Small coils steer an electron beam across the sample and correct its shape. They sit on the flats of a square plastic former, 12 mm across flats, with the beam on its axis. There are four levels, 21 mm apart, with four coils on each level, one per flat. At the top level the former's flats, and the coils with them, are turned 45° about the beam. The former stands in a bore of 30 mm, and the coils' thin tails must pass between the coils and that bore. Each coil carries up to 0.25 A in air. Facing coils must match closely, or the picture distorts. With 16 in each instrument, 960 are needed a year.

Sixteen alike coils can be wound on one mandrel, which also makes facing pairs match. The copper winding is impregnated, so it keeps its shape without a bobbin and can be glued straight to the former.

The coil is an oblong with round ends, 20 mm long, 11.6 mm wide and 5 mm thick. The length leaves 1 mm between levels. The width leaves 0.2 mm at each edge of the flat, so coils on adjoining flats do not touch at the corners.

The winding is 4 mm wide all round and leaves a window of 12 x 3.6 mm. The outer corners lie at √(11² + 5.8²) = 12.4 mm from the axis. The bore's radius is 15 mm, so 2.6 mm remain for the tails.

The model, in build123d:

```python
"""Scan coil."""

from build123d import *

CUT = Mode.SUBTRACT
SCAN_COIL = (20, 11.6, 5)

length, wide, thick = SCAN_COIL
with BuildPart() as coil:
    with BuildSketch():
        SlotOverall(length, wide, rotation=90)
        SlotOverall(length - 8, wide - 8, rotation=90, mode=CUT)
    extrude(amount=thick)

result = coil.part
```
